Behind a drone's pod sits a pusher motor that draws up to 2.3 kW, with its controller ahead of it. Both need a fairing that still lets them cool. Distances are in mm, aft from the pod's end and up from the pod's widest line.
- Pod end: half width 97, 91 above the line and 106 below; skin 1.5 thick. On top the skin stops 88 above the line, under the wing, whose trailing edge is level with the pod's end.
- The skin has four 3.2 holes, 8 ahead of its end: 35 above and 28 below the line, on both sides.
- Motor: 63 across, axis 18 above the line, its body ending 148 aft. The propeller hub starts at 159.
- Motor mount: a cone round the controller, 104 across at its front and 68 at the motor, with four 24 vents 20 aft.
- It comes off for access to the motor.
- Dust and sun; 60 a year.

The shape goes from a creased pod section to a near circle round the motor, and it needs fixing tongues inside. Sintered PA12 makes all of that in one piece with no tool, which suits 60 a year.

The cowl ends 147 mm aft, 12 mm short of the propeller hub. The wall is 1.8 mm at the pod. The open rear rim, which is the exposed edge, is no thicker: it is almost 3 mm wide across the opening, but the cowl closes in so steeply there that the wall, square to its surface, is only about 1.3 mm at the sides and 1.8 mm on top. Sintered PA12 can be made that thin and the rim carries no load, but it must be spared knocks when the cowl is off. That opening leaves at least 3.5 mm round the motor, and at least 1,000 mm² in all. Air enters through a 40 x 36 mm opening on top, away from the stubble, reaches the motor, and the controller through the vents in the mount, and leaves round the motor.

Four tongues reach forward inside the pod's skin, so the outside stays flush and the skin is held from within. Each has a 2.3 mm pilot hole for a 2.9 mm tapping screw, put in from outside through the skin's existing hole. The tongues must move 14 mm aft to leave the skin, more than the propeller allows, so the propeller comes off before the cowl.

The model, in FreeCAD:

```python
"""Cowl. x runs to the left, y aft and z up; the pod's end is at y = 300 and its widest line at z = 300."""

import math
import FreeCAD as App
import Part
from FreeCAD import Vector

SIDES = (1, -1)  # left, right
NOSE_Y, POD_END, CHINE_Z, SKIN = -667, 300, 300, 1.5
POD_ROWS = [  # y, half width, crown above the chine, keel below it, fullness of the arch
    (-650, 32, 37, 19, 0), (-600, 65, 79, 41, 0), (-520, 94, 119, 66, 0), (-420, 109, 144, 90, 0), (-300, 113, 150, 107, 0),
    (-160, 110, 137, 115, 0.05), (0, 105, 122, 116, 0.35), (150, 101, 107, 113, 0.8), (300, 97, 91, 106, 1), (450, 93, 75, 96, 1)]
ARCH = [(1, 0), (0.93, 0.13), (0.86, 0.38), (0.72, 0.69), (0.42, 0.93), (0, 1)]
FULL_ARCH = [(1, 0), (0.96, 0.14), (0.93, 0.42), (0.85, 0.77), (0.52, 0.96), (0, 1)]
BILGE = [(1, 0), (0.96, 0.2), (0.87, 0.53), (0.69, 0.82), (0.38, 0.96), (0, 1)]
SEAT_Z = 388  # the wing's flat underside
COWL_ROWS = [(325, 97, 397, 198, 0.05), (355, 96, 399, 206, 0.15), (385, 91, 396, 220, 0.35), (408, 81, 390, 237, 0.6),
             (427, 67, 378, 256, 0.85), (439, 53, 366, 269, 1), (447, 40, 357, 280, 1)]  # y, half width, top, bottom, roundness
COWL_SCREW_Y, COWL_SCREW_ZS, COWL_INLET_Y, COWL_INLET = 292, (335, 272), 338, (40, 36)
THRUST_Z = 318


def holes(shape, places, d, depth):
    """Drills down from each place."""
    drill = Part.makeCylinder(d / 2, depth, Vector(0, 0, -depth))
    return shape.cut([drill.transformed(place.toMatrix()) for place in places])


def spline(points, parameters):
    curve = Part.BSplineCurve()
    curve.interpolate(Points=points, Parameters=parameters)
    return curve


def pod_curves():
    rows = [(NOSE_Y, 0, 0, 0, 0), *POD_ROWS]
    steps = [math.sqrt(row[0] - NOSE_Y) for row in rows]
    return [spline(points, steps) for points in ([Vector(*r[1:4]) for r in rows], [Vector(r[4], s, 0) for r, s in zip(rows, steps)])]


def arch(y, side):
    """Six points of the skin from the chine to the crown (side 1) or the keel (-1)."""
    sizes, fullness = (curve.value(math.sqrt(y - NOSE_Y)) for curve in pod_curves())
    half, crown, keel, f = sizes.x, sizes.y, sizes.z, fullness.x
    shape = [(a + (c - a) * f, (b + (d - b) * f) * crown) for (a, b), (c, d) in zip(ARCH, FULL_ARCH)] if side > 0 else [(u, -v * keel) for u, v in BILGE]
    return [Vector(u * half, y, CHINE_Z + z) for u, z in shape]


def across(points):
    points = points + [Vector(-p.x, p.y, p.z) for p in points[-2::-1]]
    return spline(points, [float(k) for k in range(len(points))])


def skin_at(y, z):
    """The point of the left skin at y and z; the crown or keel if z lies beyond it."""
    side = 1 if z >= CHINE_Z else -1
    curve, low, high = across(arch(y, side)), 0.0, 5.0
    for _ in range(30):
        mid = (low + high) / 2
        low, high = (mid, high) if (curve.value(mid).z - z) * side < 0 else (low, mid)
    return curve.value(low)


def on_skin(y, z, side=1, lift=0):
    """A place on the skin: z points out of it, y up along it."""
    p, aft, up = (Vector(side * q.x, q.y, q.z) for q in (skin_at(y, z), skin_at(y + 1, z), skin_at(y, z + 1)))
    along = (aft - p).normalize() * side
    out = along.cross(up - p).normalize()
    return App.Placement(p + out * lift, App.Rotation(along, out.cross(along), out, "ZXY"))


COWL_SCREWS = [on_skin(COWL_SCREW_Y, z, side, 0.1) for z in COWL_SCREW_ZS for side in SIDES]


def cowl_section(y, half, top, bottom, roundness, inset):
    """Above and below a chine that rises to the thrust line and fades."""
    mid, edges = CHINE_Z + (THRUST_Z - CHINE_Z) * roundness, []
    for shape, height in ((FULL_ARCH, top - inset - mid), (BILGE, bottom + inset - mid)):
        ring = [(math.cos(a), math.sin(a)) for a in map(math.radians, (0, 9, 26, 48, 70, 90))]
        points = [Vector((u + (p - u) * roundness) * (half - inset), y, mid + (v + (q - v) * roundness) * height) for (u, v), (p, q) in zip(shape, ring)]
        edges.append(across(points).toShape())
    return Part.Wire(edges)


def loft(sections):
    return Part.makeLoft(sections, True, False, False, 8)


_, half, crown, keel, _ = next(row for row in POD_ROWS if row[0] == POD_END)
rows = [(POD_END + 0.4, half, CHINE_Z + crown, CHINE_Z - keel, 0), *COWL_ROWS]
part = loft([cowl_section(*row, 0) for row in rows])
room = [(rows[0][0] - 0.2, *rows[0][1:]), *rows[1:-1], (rows[-1][0] + 0.2, *rows[-1][1:])]
part = part.cut(loft([cowl_section(*row, SKIN + 0.3 + 1.2 * row[4]) for row in room]))

# cooling air inlet
width, length = COWL_INLET
inlet = Part.makeBox(width, length, 30, Vector(-width / 2, COWL_INLET_Y - length / 2, SEAT_Z - 6))
inlet = inlet.makeFillet(12, [e for e in inlet.Edges if e.BoundBox.ZLength > 29])
part = part.cut(inlet)

tongues = []
for place, side in zip(COWL_SCREWS, SIDES * 2):  # tongues that reach into the pod
    for shape in (
        Part.makeBox(28, 12, 7, Vector(side * 8 - 14, -6, -SKIN - 0.7 - 7)),
        Part.makeBox(12, 12, 2, Vector(side * 16 - 6, -6, -1.2 - 2)),
        Part.makeCylinder(3, 1, Vector(0, 0, -SKIN - 0.45 - 1)),
    ):
        tongues.append(shape.transformed(place.toMatrix()))
part = part.fuse(tongues).removeSplitter()
part = holes(part, COWL_SCREWS, 2.3, 12)

result = part
Part.show(result)
```
